This plate carries all the wheels on one side of a tracked robot weighing up to 5 kg loaded. The same design should serve left and right, 1,000 a year.

Positions are (y, z) in mm, with z from the floor and y to the rear.

- Wheel axles, each held by an M4 screw on an 8 mm hexagon foot: (-100, 28), (-35, 28), (30, 28), (95, 28), (-130, 76) and (-55, 99).
- The rear idler axle at (149.5, 56) must shift 6 mm along y to tension the track.
- Two cross plates bolt on with M3 at y = -37, 21 and 91, z = 66.5 and 108.
- A motor shaft at (84, 151) sticks out through the plate's plane. Motor and deck are lowered in from above as one unit, and the motor's end must stay reachable down to the deck at z = 116.

Worst load: 61 N on the nose axle at (-130, 76), 30 mm outside the plate. The rear idler axle takes 58 N at the same distance. Keep everything at least 12 mm off the floor.

The nose axle decides the material. Its 61 N at 30 mm puts 1.8 N m into the plate through one 8 mm foot. I estimate about 230 MPa at the foot's edge in 2 mm sheet, to be tested. 6061-T6 yields at 240 MPa or more; 5052-H32 would yield there. The rear idler's slotted seat is to be tested too. The part is flat, so the hard temper does no harm, and it is simply laser-cut and deburred.

The outline is a six-cornered polygon round the axles, with its lower edge 16 mm above the floor. A cut-out of 35 mm radius round the motor shaft reaches exactly down to the deck. It is open at the top, so the shaft passes when the deck is lowered in.

The rear idler gets a 4.3 mm slot with 6 mm between its end centres; the other axles get plain 4.3 mm holes. Three spare 8 mm holes and three of 3 mm are added. One of them leaves only 2.6 mm to the nose axle's hole, so the test must cover that place. With no bends or countersinks, the plate fits either side.

The part in CadQuery (millimetres):

```python
"""Side plate, drawn lying flat: x here is the brief's y, y here is its height z above the floor, and the thickness runs along z."""

import math
import cadquery as cq

AXLE_Z = 28
ROAD_FIRST_Y, ROAD_PITCH, ROAD_COUNT = -100, 65, 4
REAR_IDLER = (149.5, 56)  # leaves 0.6 to 1.2 of slack in the track, as its links pass the wheels
NOSE_IDLER = (-130, 76)
CARRIER = (-55, 99)
DRIVE_Y = 84
DECK_TOP = 116
MOTOR_HEIGHT = 35  # axis above the deck
SPROCKET = (DRIVE_Y, DECK_TOP + MOTOR_HEIGHT)
ROAD_WHEELS = [(ROAD_FIRST_Y + k * ROAD_PITCH, AXLE_Z) for k in range(ROAD_COUNT)]
AXLES = [*ROAD_WHEELS, REAR_IDLER, NOSE_IDLER, CARRIER]
FIXED_AXLES = [axle for axle in AXLES if axle != REAR_IDLER]
M3_CLEAR = 3.4
M4_CLEAR = 4.3
SIDE_T = 2
SIDE_BOTTOM, SIDE_TOP = 16, 145
SIDE_CORNERS = [(-97, SIDE_BOTTOM, 3), (110, SIDE_BOTTOM, 20), (171, 58, 12), (97, SIDE_TOP, 0), (41, SIDE_TOP, 15), (-157, 79, 10)]  # y, z, radius
SADDLE_R, SADDLE_TIP_R = MOTOR_HEIGHT, 1.5  # the cut-out round the motor's shaft, down to the deck
SPARE_D, SPARE_HOLES = 8, [(-138.5, 74), (-67, 97), (-88, 25)]
IDLER_TRAVEL = 6  # the rear idler's slot sets the track's slack, over one link's length
SMALL_D, SMALL_HOLES = 3, [(-78, 66.5), (123, 66.5), (20, 127)]
LOWER_UNDERSIDE = 58.5
FLANGE_HOLE_DROP = 8
FLANGE_HOLES_Y = (-37, 21, 91)
FRAME_SCREWS = [(y, z) for z in (LOWER_UNDERSIDE + FLANGE_HOLE_DROP, DECK_TOP - FLANGE_HOLE_DROP) for y in FLANGE_HOLES_Y]


def on_saddle(edge):
    c = edge.Center()
    return abs(math.dist((c.x, c.y), SPROCKET) - SADDLE_R) < 0.01


plate = cq.Workplane("XY").polyline([c[:2] for c in SIDE_CORNERS]).close().extrude(SIDE_T)
for y, z, radius in SIDE_CORNERS:
    if radius:
        plate = plate.edges(cq.selectors.NearestToPointSelector((y, z, SIDE_T / 2))).fillet(radius)

saddle = cq.Workplane("XY").center(*SPROCKET).circle(SADDLE_R).extrude(SIDE_T)
plate = plate.cut(saddle).edges("|Z").filter(on_saddle).fillet(SADDLE_TIP_R)

result = (
    plate.faces(">Z")
    .workplane(origin=(0, 0, 0))
    .pushPoints([REAR_IDLER])
    .slot2D(IDLER_TRAVEL + M4_CLEAR, M4_CLEAR)
    .cutThruAll()
    .pushPoints(FIXED_AXLES)
    .hole(M4_CLEAR)
    .pushPoints(FRAME_SCREWS)
    .hole(M3_CLEAR)
    .pushPoints(SPARE_HOLES)
    .hole(SPARE_D)
    .pushPoints(SMALL_HOLES)
    .hole(SMALL_D)
)
```
